Battery packs ride on the roof of this quadcopter's electronics bay; the roof is the part wanted, 1,000 a year. All positions in mm from the aircraft's centre, y toward the tail.
- Two packs, 3.3 kg together, are strapped on top and press with 70 N in a hard pull-up.
- It rests on M3 posts at (±22.5, −181), (±22, 182), (±52, ±71) and (±24.5, ±73), and on a tail block with M3 threads at (±8, 182) and (±21, 156).
- Two battery plugs stand loose in that block and come up through the roof at (±13, 169). Each is 20.8 × 10.2 there, with two bevelled corners at its minus end, which on both plugs points to the aircraft's right (−x); its 22.4 × 11.8 shoulder just below must be held down.
- Two camera cheeks, 2.5 thick, end in tabs 8 long at (±10.75, −169).
- The lens between them tilts 35 degrees up; its hood then rises through the deck's level forward of y = −175.5.
- Propeller circles of radius 165 round (±216, ±216) stay free.

The deck lies round live battery plugs and over open boards, so an insulating sheet suits it: 2.5 mm phenolic laminate, routed in one piece.

It is 116 mm wide between the middle posts, where the packs sit, and narrows to 75 and then 55 mm to stay clear of the propellers. The nose is cut back to y = −175 on the centre line, so the lens can tilt fully.

Long slots near the edges and beside the centre take battery straps at several places, so the packs can be moved to balance the aircraft. The windows between them save mass and leave ribs running to the posts.

Sixteen 3.2 mm holes take the screws. The plug openings follow the keyed outline with 0.25 mm of play all round, so the deck lifts off over the plugs, yet holds their wider shoulders down. The tab slots are much closer, 0.05 mm in all, and have round corner reliefs for the square tabs.

CAD program (FreeCAD, mm):

```python
"""Top deck."""

import math

import FreeCAD as App
import Part
from FreeCAD import Vector

DECK_T = 2.5
M3_CLEAR = 3.2
RELIEF_R = 1.1  # corner reliefs of tabs and their slots


def both(points):
    """Points and their images across the centre line."""
    return [(s * x, *rest) for x, *rest in points for s in (1, -1)]


def quad(points):
    """Points and their images in all four quarters."""
    return [(x, s * y) for x, y in both(points) for s in (1, -1)]


NOSE_HALF, BAY_HALF, WAIST_HALF = 27.5, 37.5, 58
NOSE_Y, TAIL_Y = -186, 188
BODY_SIDE = [(18, NOSE_Y, 4), (NOSE_HALF, NOSE_Y, 4.5), (NOSE_HALF, -152, 6), (BAY_HALF, -142, 5), (BAY_HALF, -90, 9), (WAIST_HALF, -77, 5),
             (WAIST_HALF, 77, 5), (BAY_HALF, 90, 9), (BAY_HALF, 147, 5), (NOSE_HALF, 157, 6), (NOSE_HALF, TAIL_Y, 7)]
DECK_NOSE = (10, -175, 14)  # cut back over the lens
TAIL_POSTS = both([(22, 182)])
FLOOR_POSTS = both([(22.5, -181)]) + TAIL_POSTS + quad([(52, 71)])
CARGO_POST = (24.5, 73)
CARGO_POSTS = quad([CARGO_POST])  # the inner four of the eight middle posts
POSTS = FLOOR_POSTS + CARGO_POSTS
CENTRE_SLIT = (38.5, 45, 4)  # y, length, width
STRAP_SLOT = (30.5, 0, 50, 9)  # x, y, length, width
EDGE_SLOT = (52.7, 37.5, 47, 4)
BAY_SLOT = (31.5, 110, 60, 5)
BONE_WINDOW = [(5, 22, 10), (10, 11, 3), (17, 11, 3), (17, 24, 3), (13, 29, 4), (13, 49, 4), (17, 54, 3), (17, 67, 3), (10, 67, 3), (5, 56, 10)]
SIDE_WINDOW = [(39, 11, 2.5), (48, 13, 4), (48, 58, 6), (40, 66, 2), (39, 48, 4), (36.5, 44, 4), (36.5, 33, 4), (39, 29, 4)]
TRIANGLE_WINDOW = [(6, 72, 1.5), (18, 84, 1.5), (6, 85, 1.5)]
CROSS_WINDOW = [(12, 92, 5), (17, 88, 3), (23, 88, 2.5), (23, 99, 4)]
NOSE_SLOT = (-136, 11, 3)  # y, length, width
DECK_HOLES = [(0, -107, 5), (0, 133, 3), *both([(18.5, -141, 4), (3, -149, 3), (9, 116, 3)])]  # x, y, diameter
CAMERA_W = 19
CHEEK_T, CHEEK_X = DECK_T, (CAMERA_W + DECK_T) / 2
UPPER_TAB = (-169, 8)
TAB_PLAY = 0.05  # the slots are cut to the sheet as measured
XT_X, XT_Y = 13, 169
XT_NOSE = (20.8, 10.2)
XT_PLAY = 0.25
MOUNT_SCREWS = both([(8, 182), (21, 156)])


def line(start, end):
    return Part.LineSegment(start, end).toShape()


def arc(start, middle, end):
    return Part.Arc(start, middle, end).toShape()


def rounded(corners):
    """A polygon with a radius at each corner."""
    if sum(a[0] * b[1] - b[0] * a[1] for a, b in zip(corners, corners[1:] + corners[:1])) < 0:
        corners = corners[::-1]
    bends, points = [], [Vector(x, y, 0) for x, y, _ in corners]
    for before, here, after, (_, _, r) in zip(points[-1:] + points, points, points[1:] + points[:1], corners):
        back, on = (before - here).normalize(), (after - here).normalize()
        half = math.acos(back.dot(on)) / 2
        tangent = r / math.tan(half)
        bends.append((here + back * tangent, here + (back + on).normalize() * (r / math.sin(half) - r), here + on * tangent))
    edges = []
    for (start, middle, end), following in zip(bends, bends[1:] + bends[:1]):
        edges.append(arc(start, middle, end))
        edges.append(line(end, following[0]))
    return Part.Face(Part.Wire(edges))


def about_y(side):
    """The corners of one side, closed by their image in -x."""
    return side + [(-x, y, r) for x, y, r in side[::-1] if x]


def about_x(side):
    return side + [(x, -y, r) for x, y, r in side[::-1] if y]


def flipped(corners, sx, sy):
    return [(sx * x, sy * y, r) for x, y, r in corners]


def slot(x, y, length, width, angle=90):
    """A slot with round ends, its overall length at an angle to x."""
    r = width / 2
    a = length / 2 - r
    face = Part.Face(Part.Wire([
        line(Vector(-a, -r, 0), Vector(a, -r, 0)),
        arc(Vector(a, -r, 0), Vector(a + r, 0, 0), Vector(a, r, 0)),
        line(Vector(a, r, 0), Vector(-a, r, 0)),
        arc(Vector(-a, r, 0), Vector(-a - r, 0, 0), Vector(-a, -r, 0)),
    ]))
    face.rotate(Vector(0, 0, 0), Vector(0, 0, 1), angle)
    return face.translated(Vector(x, y, 0))


def tab_slots(tab):
    """The two slots for a tab of the cheeks, with reliefs for its square corners."""
    y, length = tab
    w, h, r = (CHEEK_T + TAB_PLAY) / 2, (length + TAB_PLAY) / 2, RELIEF_R
    face = Part.Face(Part.Wire([
        line(Vector(-w, -h, 0), Vector(w, -h, 0)),
        arc(Vector(w, -h, 0), Vector(w + r, r - h, 0), Vector(w, 2 * r - h, 0)),
        line(Vector(w, 2 * r - h, 0), Vector(w, h - 2 * r, 0)),
        arc(Vector(w, h - 2 * r, 0), Vector(w + r, h - r, 0), Vector(w, h, 0)),
        line(Vector(w, h, 0), Vector(-w, h, 0)),
        arc(Vector(-w, h, 0), Vector(-w - r, h - r, 0), Vector(-w, h - 2 * r, 0)),
        line(Vector(-w, h - 2 * r, 0), Vector(-w, 2 * r - h, 0)),
        arc(Vector(-w, 2 * r - h, 0), Vector(-w - r, r - h, 0), Vector(-w, -h, 0)),
    ]))
    return [face.translated(Vector(x, y, 0)) for x, y in both([(CHEEK_X, y)])]


def xt_outline(size, play=0.0):
    """The keyed outline of an XT90: square at plus, bevelled at minus."""
    x, y = size[0] / 2 + play, size[1] / 2 + play
    return rounded(about_x([(x, y, 1.5), (3 - x, y, 1.5), (-x, y - 3, 1.5)]))


def xt_pair(size, play):
    return [xt_outline(size, play).translated(Vector(x, y, 0)) for x, y in both([(XT_X, XT_Y)])]


deck = rounded(about_y([DECK_NOSE, *BODY_SIDE])).extrude(Vector(0, 0, DECK_T))

openings = []
for sy in (1, -1):
    openings.append(rounded(flipped(about_y(CROSS_WINDOW), 1, sy)))
    for sx in (1, -1):
        for window in (BONE_WINDOW, SIDE_WINDOW, TRIANGLE_WINDOW):
            openings.append(rounded(flipped(window, sx, sy)))
    openings.append(slot(0, sy * CENTRE_SLIT[0], *CENTRE_SLIT[1:]))
for x, y in both([STRAP_SLOT[:2]]):
    dx, dy = STRAP_SLOT[3] / 2, STRAP_SLOT[2] / 2
    openings.append(rounded([(x - dx, y - dy, 3), (x + dx, y - dy, 3), (x + dx, y + dy, 3), (x - dx, y + dy, 3)]))
for x, y, length, width in (EDGE_SLOT, BAY_SLOT):
    openings += [slot(px, py, length, width) for px, py in quad([(x, y)])]
openings.append(slot(0, *NOSE_SLOT, angle=0))
openings += xt_pair(XT_NOSE, XT_PLAY)
openings += tab_slots(UPPER_TAB)

cutters = [face.extrude(Vector(0, 0, DECK_T)) for face in openings]
for x, y in POSTS + MOUNT_SCREWS:
    cutters.append(Part.makeCylinder(M3_CLEAR / 2, DECK_T, Vector(x, y, 0)))
for x, y, d in DECK_HOLES:
    cutters.append(Part.makeCylinder(d / 2, DECK_T, Vector(x, y, 0)))

result = deck.cut(cutters).removeSplitter()
Part.show(result)
```
